On top of a robot's forearm, a flat aluminium plate carries the air and signal sockets. Seal it to the casting; the arm is to be IP67, and the fluid is coolant with some oil.

All sizes are from the plate's centre. The plate is 50 × 84 mm and 3 mm thick, with 5 mm corners. The casting has a milled land of the same size round an opening of 28 × 62 mm. Ten M3 screws hold the plate: at x = 0 and ±20 for y = ±37, and at x = ±20 for y = ±12.3. Their tapped holes go right through the casting's wall, which is 8 mm thick there, and the screws go in with medium thread locker. The plate comes off for service, and the seal should survive that. 2,000 a year.

Plate and land are both stiff and flat, and the screws are at most 25 mm apart. A thin solid rubber sheet suits that: the screws can squeeze it hard without bowing the plate much. I take 1 mm nitrile rubber, which stands oil, and plan on 0.8 mm when tightened.

The outside matches the plate, 50 × 84 mm with 5 mm corners. The window is 29 × 63 mm, half a millimetre back from the opening on each side, so the loose sheet doesn't hang into it. That leaves a band 10.5 mm wide. Rubber keeps its volume, so at 0.8 mm thick the band swells by about 1.3 mm at each edge. It then reaches some 0.8 mm into the opening and 1.3 mm past the plate's rim, which does no harm.

Ten 3.4 mm holes sit in the band with 3.8 mm of rubber inside them and 3.3 mm outside, so water that creeps down a screw as far as the rubber can't spread sideways into the arm. The gasket can't stop it from following the thread, though, and the tapped holes open into the arm. The thread locker has to seal them, so it must be renewed each time the plate comes off. The shape is flat, and a steel-rule die cuts it in one stroke. Tightness is to be tested.

The model, in FreeCAD:

```python
"""Service gasket."""

import FreeCAD as App
import Part
from FreeCAD import Vector


def border(u, v, across, along):
    """Places round a rectangle, with so many even spans on its sides."""
    return [(u * (2 * i / across - 1), v * (2 * k / along - 1)) for k in range(along + 1) for i in range(across + 1) if i in (0, across) or k in (0, along)]


GASKET = 1
CLEAR = {3: 3.4, 4: 4.5, 5: 5.5, 6: 6.6, 8: 9, 10: 11}
SERVICE_SIZE = (50, 84)
SERVICE_SCREWS = border(20, 37, 2, 3)


def rounded_plate(width, length, radius):
    plate = Part.makeBox(width, length, GASKET, Vector(-width / 2, -length / 2, 0))
    corners = [e for e in plate.Edges if abs(e.CenterOfMass.z - GASKET / 2) < 1e-6]
    return plate.makeFillet(radius, corners)


def pierce(shape, points, d):
    return shape.cut([Part.makeCylinder(d / 2, GASKET, Vector(x, y, 0)) for x, y in points])


seal = rounded_plate(*SERVICE_SIZE, 5)
seal = seal.cut(rounded_plate(29, 63, 5))
seal = pierce(seal, SERVICE_SCREWS, CLEAR[3])

result = seal
Part.show(result)
```
